Please design the panel that closes the rear of a camping stove's base and ties its two rear legs together. Heights are from the table, widths from the stove's middle.

The legs' inner faces lie in one plane. Each leg covers 45 to 59.5 from the middle, and has two 3.8 holes at 52.5, at heights 21 and 41. Below a height of 13 the leg tapers, and at the table it covers only 58 to 59.5. The side walls turn in at 45 degrees under the legs and end 59 from the middle, beside your panel. The tank's top plate has its underside at 56. The tank itself stays 5.5 or more inside the panel's place.

Reckon with a load of 73 N for stove and pot. Allow each rear leg's share, 18 N, to pass through the panel's edge. The panel must stay clear of uneven ground. It lives outdoors and gets splashed with paraffin. We need 1,000 a year.

A flat plate is enough, because the legs already give the corner its shape. I cut it by laser from 1.5 mm stainless 304 and paint it black, so a chip in the paint won't rust.

It is 116 wide. Each edge then lies up to 13 under a leg, and still 3.5 at its lower end where the leg tapers, which hides the seam, and stops 1 short of the side wall. It runs from 3.5 above the table up to the tank plate at 56, so it is 52.5 high.

Four 3.3 holes match the legs' holes and take 3.2 blind rivets. These can be set from outside, with the legs' larger holes taking up any scatter. Each rivet carries 9 N, which is little for 1.5 mm sheet. The holes' centres lie 5.5 from the side edges.

CAD program (CadQuery, mm):

```python
"""Back panel, drawn flat: y runs upward from 6 above the table, and z = 0 is the face against the legs."""

import cadquery as cq

PLATE = 2
SHEET = 1.5
RIVET_HOLE = 3.3
BASE_X = 72
BASE_CUT = 12.5
BASE_H = 58
RIVET_ROWS, RIVET_OUT = (21, 41), 7
WALL_Z, APRON = 6, 2.5  # height of the side walls' lower edge, and how far this panel reaches below it
TANK_TOP_Z = BASE_H - PLATE
SIDES = (-1, 1)

result = (
    cq.Workplane("XY", origin=(0, -APRON, 0))
    .box(
        2 * (BASE_X - BASE_CUT - SHEET),
        TANK_TOP_Z - WALL_Z + APRON,
        SHEET,
        centered=(True, False, False),
    )
    .faces(">Z")
    .workplane(origin=(0, 0, SHEET))
    .pushPoints([(s * (BASE_X - BASE_CUT - RIVET_OUT), z - WALL_Z) for s in SIDES for z in RIVET_ROWS])
    .hole(RIVET_HOLE)
)
```
